Two welded aluminium frames are bolted together side by side at two places on an undersea vehicle. Neither comes out of welding exactly to width, so a nominal 2 mm gap is left at each place for a filler.

- The faces that meet are flat and overlap over 365 mm by 76.2 mm.
- Two 3/8 inch bolts (9.5 mm) cross the gap on the overlap's centreline, 90 and 340 mm from its front edge.
- The filler goes in once the frames are in position, before the bolts.
- It must carry the bolts' clamping force without settling, and must not set up corrosion with the frames in sea water.
- Two a year, fitted to the gap actually found.

The filler has to be hard, flat and the same metal as its neighbours, so it is aluminium 6061-T6 sheet. Rubber or plastic would creep and let the bolts go slack.

It is 2 mm thick, the nominal gap. Because it is only a laser-cut outline, one in another sheet thickness is quick to make if the frames have strayed.

The plate is 300 × 60 mm. It runs 25 mm past each bolt, so the clamped area round both is fully backed. It stays about 8 mm inside the overlap's top and bottom edges. One strip across both bolts keeps the faces parallel, and it can't turn as two loose washers could.

The two holes are 11 mm, 250 mm apart. They are 1.5 mm wider than the bolts, so the strip can be nudged into line in the gap. The corners have a 5 mm radius.

The part in CadQuery (millimetres):

```python
"""Carriage shim.

X runs rearward from the overlap's front edge, Y up from the foot of one frame, 507.7 below the overlap's centreline.
"""

import cadquery as cq

DEEP = 76.2
CLEAR = {3: 3.4, 4: 4.5, 5: 5.5, 6: 6.6, 8: 9, 10: 11, 12: 13.5}
CARRIAGE_H = 622
CARRIAGE_TOP = DEEP / 2 + DEEP
CARRIAGE_FOOT = CARRIAGE_TOP - CARRIAGE_H
SHIM_T, SHIM_W = 2, 60  # the shims take up what the two weldments stray
CHEEK_L = 365
TOOL_BOLT_Y = (90, 340)
TOOL_HOLES = [(y, -CARRIAGE_FOOT) for y in TOOL_BOLT_Y]

shim = (
    cq.Workplane("XY")
    .moveTo(sum(TOOL_BOLT_Y) / 2, -CARRIAGE_FOOT)
    .rect(2 * CHEEK_L - sum(TOOL_BOLT_Y), SHIM_W)
    .extrude(SHIM_T)
    .edges("|Z")
    .fillet(5)
)
result = shim.cut(
    cq.Workplane("XY").pushPoints(TOOL_HOLES).circle(CLEAR[10] / 2).extrude(SHIM_T)
)
```
